Before a machine's bridge is fitted, its guide blocks are pushed along their rails by hand and must not run off the ends; allow for a push of 250 N. The rail is 15 mm wide, and its last screw hole, 10 mm from the end, has a counterbore 7.5 mm across and 5.3 deep over a 4.5 mm hole, with an M4 thread in the stone below. A block clears the rail's top by only 0.05 mm, and its end face reaches 12 mm above the rail; nothing may stand more than 13 mm above it. At eight a machine, 240 are needed a year, for a clean room.

The rail's own end hole can hold the stop, so the rail needs no extra machining. A button 11 mm across and 6 high stands on the rail in the block's way. It leaves 2 mm of rail on each side and 4.5 mm to the end, and with an M4 cap head on top it is 10 mm high.

The screw alone would have to take the push through its clearance. A spigot 7.4 mm across therefore fills the counterbore with 0.05 mm of play all round. Around the 4.5 mm bore it has 27 mm² of metal, so 250 N is 9 MPa in shear. It is 5 mm long, 0.3 short of the counterbore's floor, so the button seats on the rail.

Button, spigot and bore share one axis and are turned from 303 bar, which needs no coating in a clean room.

The model, in FreeCAD:

```python
"""Rail stop. Keeps the blocks on the rail while they are pushed by hand; a driven bridge stops on its own buffers."""

import FreeCAD as App
import Part
from FreeCAD import Vector

CLEAR = {4: 4.5, 5: 5.5, 6: 6.6, 8: 9, 10: 11, 12: 13.5, 16: 18}
RAIL_STOP_D, RAIL_STOP_H = 11, 6
SPIGOT_D = 7.4
SPIGOT_L = 5

stop = Part.makeCylinder(RAIL_STOP_D / 2, RAIL_STOP_H)
spigot = Part.makeCylinder(SPIGOT_D / 2, SPIGOT_L, Vector(0, 0, -SPIGOT_L))
hole = Part.makeCylinder(CLEAR[4] / 2, SPIGOT_L + RAIL_STOP_H + 2, Vector(0, 0, -SPIGOT_L - 1))
stop = stop.fuse(spigot).cut(hole).removeSplitter()

result = stop
Part.show(result)
```
